We need 36,000 small pistons a year, twelve for each pipette. Each carries a rubber seal along a 4 mm bore. Distances run down from the piston's seat in the crossbar, at rest.

- Seat: a recess of 3.8 mm, 0.5 deep. A spring fork, 0.2 thick with a 2.3 mm slot, holds the piston up. Its upper face lies at 1.35 when free and must be bent down 0.25 mm.
- Frame shelf from 8.4 to 10, with a 3.5 mm slot.
- Cylinder: mouth at 11.5, full bore from 12.5 to 39. It floats 0.1 mm sideways, and the piston must follow. It also rises by up to 1.5 mm, against a spring, when a tip is pressed on.
- Seal: a closed rubber cap, 3.6 mm outside, stretched over the piston's end and reaching 2.4 mm beyond it.

The crossbar moves 17.5 mm up and 3.5 mm down, and the motor leaves the last 0.5 mm each way unused; the seal must stay in the full bore. Seal drag is about 0.3 N. The piston is autoclaved at 121 °C with the seal in place.

Length comes first. At 31.5 mm, plus 2.4 for the seal, the lip stays 1.6 mm clear of the bore's end at the bottom and 3.9 mm inside the full bore at the top, with the cylinder at rest. With the cylinder pushed up 1.5 mm, only 0.1 mm is left at the bottom, which moulding tolerances can use up; within the motor's stroke it is 0.6 mm. So before the mould is cut, the piston drawn here must be shortened to 31 mm, and its collar from 1 mm to 0.5 mm so that it still stays under the frame's shelf. That leaves 0.6 mm at the bottom with the cylinder up, 1.1 mm within the motor's stroke, and 3.4 mm at the top with the cylinder at rest.

The head is 1.6 mm thick, which bends the fork by 1.6 - 1.35 = 0.25 mm. It is 3.6 mm wide in a 3.8 mm seat, over a 2 mm groove in the fork's 2.3 mm slot, so the piston can shift 0.1 mm each way with its cylinder.

The rod is 3 mm, to pass the frame's slot. Near the lower end a 3.8 mm collar centres it over most of the stroke and backs the seal. The collar sits low enough to stay under the frame's shelf at full draw. Below it, a 2 mm barb on a 1.5 mm neck holds the cap.

PEI stays rigid at 121 °C. The mould parts along the axis, so groove and barb need no slides. The seam does no harm, because only the rubber seals.

CAD program (CadQuery, mm):

```python
"""Piston. Heights count up from the barb's end; the head's top, at PISTON_L, is the face that meets the crossbar's seat."""

import cadquery as cq

BORE_D = 4
PISTON_L = 31.5
PISTON_D = 3
PISTON_HEAD_D = 3.6
PISTON_HEAD_H = 1.6
GROOVE_D = 2
BARB = [(0, 0), (1.2, 0), (2, 1), (2, 1.4), (1.5, 1.4)]  # diameter and height
BARB_L = 2.5


def turned(*points):
    """A profile of (diameter, height) revolved about z."""
    return (
        cq.Workplane("XZ")
        .polyline([(d / 2, z) for d, z in points])
        .close()
        .revolve(360, (0, 0, 0), (0, 1, 0))
    )


guide, head = BORE_D - 0.2, PISTON_L - PISTON_HEAD_H

result = turned(
    *BARB, (BARB[-1][0], BARB_L), (guide, BARB_L), (guide, BARB_L + 1), (PISTON_D, BARB_L + 1.5),
    (PISTON_D, head - 1.2), (GROOVE_D, head - 1.2), (GROOVE_D, head), (PISTON_HEAD_D, head),
    (PISTON_HEAD_D, PISTON_L - 0.2), (PISTON_D, PISTON_L), (0, PISTON_L),
)
```
